Design the output-end shield of a servo motor, 20,000 a year. It bolts the motor to the machine and holds the shaft's fixed bearing. Distances run rearward from the mounting face.

- Machine: 110 mm square flange, pilot 95 h7 standing 5 mm forward, four M8 on a 130 mm circle at 45°.
- Housing: face at 12 mm, bore 101 H7 and 7.5 mm deep, M5 threads on a 112 mm circle at 30° and every 90°, counted anticlockwise from the horizontal as seen from the rear. Screw heads may not stand out of the mounting face.
- Bearing 22 × 50 × 14, from 4 to 18 mm, held both ways; 900 N radial.
- Shaft seal 35 mm outside, 7 mm wide, from −4.5 mm. A shaft circlip 29.5 mm across turns between seal and bearing.
- Winding and its insulation begin at 13 mm, between radii 31 and 46 mm. A rotor ring 44 mm across begins at 19.5 mm, the 61.5 mm rotor at 22.5 mm.
- Coolant splash, IP65.

One part carries the pilot, seal bore, bearing bore and spigot, and these must share an axis. I die cast it in A380 with 0.5 mm of stock on the faces and turn the fits.

A 3 mm wall joins hub and rim. Four ribs stiffen it in the front recess, and eight ribs 6 mm high stiffen it behind, ending 3 mm short of the winding.

The bearing seats against a web with a 32 mm bore, which clears the circlip. A snap ring in a 51.2 mm groove holds its other side. The boss runs on to 21.5 mm, so 1.9 mm of metal backs a groove 0.6 mm deep, and the rotor is still 1 mm away.

The spigot has 0.04 mm of play and an O-ring groove that squeezes a 1.5 mm cord by 20 %. The flange corners are cored from behind, leaving bosses for the bolts. M5 heads sink into counterbores 5.5 mm deep.

The model, in CadQuery:

```python
"""Front shield."""

import cadquery as cq
from math import cos, radians, sin, tan

FRAME, FLANGE_T, FLANGE_R = 110, 12, 11
PILOT_D, PILOT_H = 95, 5  # h7
BOLT_PCD, BOLT_HOLE = 130, 9  # for M8
STOCK, WALL, BLEND, CHAMFER = 0.5, 3, 1.5, 0.5
DRAFT_OUT, DRAFT_IN = 1.5, 3
CLEARANCE = {3: 3.4, 4: 4.5, 5: 5.5}
SEAT_D = 101
SPIGOT_L, SPIGOT_PLAY, SPIGOT_BORE = 7, 0.04, 95  # the shield is centred on a land of 3.5
GROOVE_W = 2
GROOVE_DEPTH = 1.2
GROOVE_AT = 1
TIE_PCD, TIE_ANGLE, TIE_SINK_D = 112, 30, 9  # the M5 screws into the housing
TIE_SINK = 5.5
RECESS_D, RECESS_FLOOR, HUB_D = 84, 1, 42
RIB_W, RIB_H, RIB_R = 5, 3, 1
SEAL = (22, 35, 7)  # DIN 3760: shaft, bore, width
SEAL_SUNK = 0.5
FRONT_BEARING = (22, 30.6, 50, 14)  # 62/22: bore, inner ring, outside, width
FRONT_BEARING_AT, WEB_BORE = RECESS_FLOOR + WALL, 32
FRONT_BOSS_D, FRONT_BOSS_END = 58, 21.5  # the lip behind the groove is over three times its depth
BORE_CLIP = (51.2, 1.5, 1.6)
INNER_RIB_W, INNER_RIB_H, INNER_RIBS = 3, 6, 8
POCKET_WALL, POCKET_R, BOLT_SEAT_D, TIE_BOSS_D = 2.4, 1.3, 14, 11
HALF = FRAME / 2
FRONT_BEARING_END = FRONT_BEARING_AT + FRONT_BEARING[3]
SEAL_AT = SEAL_SUNK - PILOT_H


def polar(r, angle):
    return r * cos(radians(angle)), r * sin(radians(angle))


def lean(height, angle=DRAFT_IN):
    return height * tan(radians(angle))


def circle_of(d, count, start=0):
    return [polar(d / 2, start + 360 * k / count) for k in range(count)]


BOLTS = circle_of(BOLT_PCD, 4, 45)
TIES = circle_of(TIE_PCD, 4, TIE_ANGLE)


def outline(corners, plane):
    """A sketch through corners (u, v) or (u, v, radius)."""
    sketch = cq.Sketch().polygon([c[:2] for c in (*corners, corners[0])])
    for u, v, radius in (c for c in corners if len(c) == 3):
        sketch = sketch.vertices(cq.selectors.NearestToPointSelector((u, v, 0))).fillet(radius).reset()
    return cq.Workplane(plane).placeSketch(sketch)


def turned(*corners):
    """A half section through (radius, z) corners, revolved about Z."""
    return outline(corners, "XZ").revolve(360, (0, 0, 0), (0, 1, 0))


def spigot(seat_d, root, way, length=SPIGOT_L):
    """The turned contour of a spigot from its tip to its root; it points along way, +1 or -1."""
    r, tip = (seat_d - SPIGOT_PLAY) / 2, root + way * length
    return [(r - CHAMFER, tip), (r, tip - way * CHAMFER), (r, root)]


def ring_groove(seat_d, root, way):
    """The O-ring groove of that spigot: its bottom's radius and its two flanks."""
    return seat_d / 2 - GROOVE_DEPTH, *sorted((root + way * GROOVE_AT, root + way * (GROOVE_AT + GROOVE_W)))


def band(r0, r1, z0, z1):
    return turned((r0, z0), (r1, z0), (r1, z1), (r0, z1))


FRONT_PILOT = [(PILOT_D / 2 - CHAMFER, -PILOT_H), (PILOT_D / 2, CHAMFER - PILOT_H), (PILOT_D / 2, 0)]
FRONT_SEAL_BORE = [(SEAL[1] / 2 + CHAMFER, -PILOT_H), (SEAL[1] / 2, 2 * CHAMFER - PILOT_H), (SEAL[1] / 2, SEAL_AT + SEAL[2])]
FRONT_BEARING_BORE = [(FRONT_BEARING[2] / 2 + CHAMFER, FRONT_BOSS_END), (FRONT_BEARING[2] / 2, FRONT_BOSS_END - CHAMFER), (FRONT_BEARING[2] / 2, FRONT_BEARING_AT)]


def front_recess():
    """The room between hub and pilot, with four ribs that blend into floor, hub and rim."""
    mouth = -PILOT_H - 2 * STOCK
    slope = lean(RECESS_FLOOR - mouth, 4.5)
    flank = [(RIB_W / 2 - 0.5, RECESS_FLOOR - RIB_H, RIB_R), (RIB_W / 2 + 0.1, RECESS_FLOOR + 1)]
    rib = outline(flank + [(-c[0], *c[1:]) for c in flank[::-1]], "YZ").extrude(RECESS_D)
    room = turned((HUB_D / 2, mouth), (RECESS_D / 2, mouth), (RECESS_D / 2 - slope, RECESS_FLOOR), (HUB_D / 2 + slope, RECESS_FLOOR))
    for angle in range(45, 360, 90):
        room = room.cut(rib.rotate((0, 0, 0), (0, 0, 1), angle))

    def blended(edge):
        z = edge.Center().z
        return (
            edge.geomType() not in ("LINE", "CIRCLE")
            or abs(z - RECESS_FLOOR) < 0.01
            or (abs(z - RECESS_FLOOR + RIB_H) < 0.01 and edge.Length() < RIB_W)
        )

    return room.edges().filter(blended).fillet(BLEND)


def front_casting():
    nose, back, spigot_end, boss_end = -PILOT_H - STOCK, FLANGE_T + STOCK, FLANGE_T + SPIGOT_L + STOCK, FRONT_BOSS_END + STOCK
    floor, web, deep = FRONT_BEARING_AT, WEB_BORE / 2 - STOCK, RECESS_FLOOR + PILOT_H
    seal_r, seal_end, bearing_r, rim = SEAL[1] / 2 - STOCK / 2, SEAL_AT + SEAL[2] - STOCK, FRONT_BEARING[2] / 2 - STOCK / 2, SEAT_D / 2 + STOCK
    shield = (
        cq.Workplane("XY", origin=(0, 0, -STOCK))
        .placeSketch(cq.Sketch().rect(FRAME, FRAME).vertices().fillet(FLANGE_R))
        .extrude(back + STOCK, taper=DRAFT_OUT)
        .cut(cq.Workplane("XY").cylinder(4 * FLANGE_T, SEAT_D / 2 - 1))
        .union(turned(
            (seal_r, nose), (seal_r - lean(deep, 4), seal_end, 0.8), (web + 0.2, seal_end), (web, floor - 1), (web + 0.2, floor + STOCK),
            (bearing_r - lean(boss_end - floor, 2.3), floor + STOCK, 0.8), (bearing_r, boss_end), (FRONT_BOSS_D / 2, boss_end),
            (FRONT_BOSS_D / 2 + lean(boss_end - floor), floor, BLEND), (SPIGOT_BORE / 2 - lean(spigot_end - floor), floor, BLEND), (SPIGOT_BORE / 2, spigot_end),
            (rim - 0.3, spigot_end), (rim, back), (rim, -STOCK), (PILOT_D / 2 + STOCK, -STOCK), (PILOT_D / 2 + STOCK - 0.2, nose)))
        .cut(front_recess())
    )
    ribs = (  # ribs inside
        cq.Workplane("XY", origin=(0, 0, floor - 1))
        .polarArray((SPIGOT_BORE + FRONT_BOSS_D) / 4, 180 / INNER_RIBS, 360, INNER_RIBS)
        .rect((SPIGOT_BORE - FRONT_BOSS_D) / 2 + 2, INNER_RIB_W + 0.5)
        .extrude(INNER_RIB_H + 1, taper=DRAFT_IN + 1)
    )
    shield = shield.union(ribs)
    side = FRAME - 2 * (POCKET_WALL + POCKET_R)
    pockets = (  # the corners are cored from behind
        cq.Sketch()
        .rect(side, side)
        .circle(rim + 0.2 + POCKET_R, mode="s")
        .push(BOLTS).circle(BOLT_SEAT_D / 2 + POCKET_R, mode="s").reset()
        .push(TIES).circle(TIE_BOSS_D / 2 + POCKET_R, mode="s").reset()
        .clean()
    )
    bottom = floor + 1
    for pocket in pockets:
        wire = pocket.outerWire()
        wide = wire.offset2D(POCKET_R)[0].translate(cq.Vector(0, 0, back))
        narrow = wire.offset2D(POCKET_R - lean(back - bottom, DRAFT_IN + 0.5))[0].translate(cq.Vector(0, 0, bottom))
        shield = shield.cut(cq.Workplane(obj=cq.Solid.makeLoft([wide, narrow])))
    return shield


face = spigot(SEAT_D, FLANGE_T, 1)
groove_r, *flanks = ring_groove(SEAT_D, FLANGE_T, 1)
seal_end, inner = FRONT_SEAL_BORE[-1][1], SPIGOT_BORE / 2 - 2
shield = (
    front_casting()
    .cut(turned((0, -PILOT_H), *FRONT_PILOT, (FRAME, 0), (FRAME, -FLANGE_T), (0, -FLANGE_T)))
    .cut(turned((inner, face[0][1]), *face, (FRAME, FLANGE_T), (FRAME, 2 * FLANGE_T), (inner, 2 * FLANGE_T)))
    .cut(band(groove_r, HALF, *flanks))
    .cut(turned((0, -PILOT_H), *FRONT_SEAL_BORE, (WEB_BORE / 2, seal_end), (WEB_BORE / 2, FRONT_BEARING_AT), *FRONT_BEARING_BORE[::-1],
                (inner, FRONT_BOSS_END), (inner, 2 * FLANGE_T), (0, 2 * FLANGE_T)))
    .cut(band(0, BORE_CLIP[0] / 2, FRONT_BEARING_END, FRONT_BEARING_END + BORE_CLIP[2]))
    .cut(cq.Workplane("XY").pushPoints(BOLTS).circle(BOLT_HOLE / 2).extrude(2 * FLANGE_T, both=True))
    .cut(cq.Workplane("XY").pushPoints(TIES).circle(CLEARANCE[5] / 2).extrude(2 * FLANGE_T, both=True))
    .cut(cq.Workplane("XY").pushPoints(TIES).circle(TIE_SINK_D / 2).extrude(TIE_SINK))
)

result = shield
```
